Fifty times a year a search drone needs a floor for its 1.95 kg battery, 88 mm wide and 150 mm long, which may press down with 5 g in a hard landing. Measured aft from the rear face of a front former, on the centreline, the pack lies from 0.5 to 150.5 mm, 20 mm wide straps pass round pack and floor at 35.5 and 125.5 mm, a rear stop with two tenons 12 x 3 mm, 12 mm either side of the centreline, stands at 152.6 mm, and another former closes the bay at 201 mm; the floor also passes through a front spar, 3 mm thick, at 149.5 mm, whose opening is 92 mm wide; the front former has two mortises 12.5 mm wide and 3.5 mm high, also 12 mm either side. A keel 28 mm wide supports the floor from below along the pack, and at that level the rounded belly leaves about 34 mm to each side at the front former and 44 mm from 20 mm further aft.

At 5 g the pack presses with 96 N. The keel carries the middle, so only the overhangs bend. With a tray 76 mm wide, 24 mm stands out on each side and takes about 30 N at a lever of 12 mm. Over 150 mm of length, 3 mm plywood then sees 1.6 MPa. Plywood is light and bonds well, and a laser cuts the whole outline; it needs varnish against damp.

The tray is narrower than the pack, so the straps pull in under the pack's edges. At the front former the belly would foul a 76 mm width, so over the last 20 mm the tray tapers to 56 mm. The taper ends ahead of the front strap.

Two tenons 12 mm wide enter the front former. Two slots, 12.5 x 3.5 mm, take the rear stop's tenons, so the tray ties the pack's two stops together. A rounded opening of 52 x 16 mm lies behind the pack.

CAD program (build123d, mm):

```python
"""Battery tray. x points left and y aft; the front former's rear face is at y = -295.5, and z = 0 is the tray's middle plane."""

from build123d import *

SIDES = (1, -1)  # left, right
PLY, GLUE = 3, 0.15  # thickness of the plywood, and bond line
FRONT_SPAR_Y = -146
NOSE_FORMER_Y = -297
CAMERA_FORMER_Y = -93
TRAY_TENON = 12
TRAY_TENON_X = 12
TRAY_TENON_PLAY = 0.5
TRAY_HALF, TRAY_NOSE_HALF, TRAY_TAPER = 38, 28, 20  # the tray narrows with the belly
REAR_STOP_Y = FRONT_SPAR_Y + PLY + 0.1


def rounded(corners):
    """A polygon from (x, y, radius)."""
    with BuildSketch() as plan:
        turn = sum(a[0] * b[1] - b[0] * a[1] for a, b in zip(corners, [*corners[1:], corners[0]]))
        Polygon(*[c[:2] for c in (corners if turn > 0 else corners[::-1])], align=None)
        for x, y, radius in corners:
            if radius:
                fillet(plan.vertices().sort_by_distance((x, y, 0))[0], radius)
    return plan.sketch


def both_halves(corners):
    return [*corners, *((-x, y, radius) for x, y, radius in corners[::-1])]


def plate(outline, thick=PLY):
    """A flat piece, about its middle plane."""
    with BuildPart() as piece:
        extrude(outline, amount=thick / 2, both=True)
    return piece.part


front, rear = NOSE_FORMER_Y + PLY / 2 + 0.1, CAMERA_FORMER_Y - PLY / 2 - 0.1
with BuildSketch() as outline:
    add(rounded(both_halves([(TRAY_HALF, rear, 0), (TRAY_HALF, front + TRAY_TAPER, 0), (TRAY_NOSE_HALF, front, 0)])))
    with Locations(*[(way * TRAY_TENON_X, NOSE_FORMER_Y + 1) for way in SIDES]):
        Rectangle(TRAY_TENON, PLY + 2)
    with Locations(*[(way * TRAY_TENON_X, REAR_STOP_Y + GLUE) for way in SIDES]):
        Rectangle(TRAY_TENON + TRAY_TENON_PLAY, PLY + TRAY_TENON_PLAY, mode=Mode.SUBTRACT)
    with Locations((0, -120)):
        SlotOverall(52, 16, mode=Mode.SUBTRACT)

result = plate(outline.sketch)
```
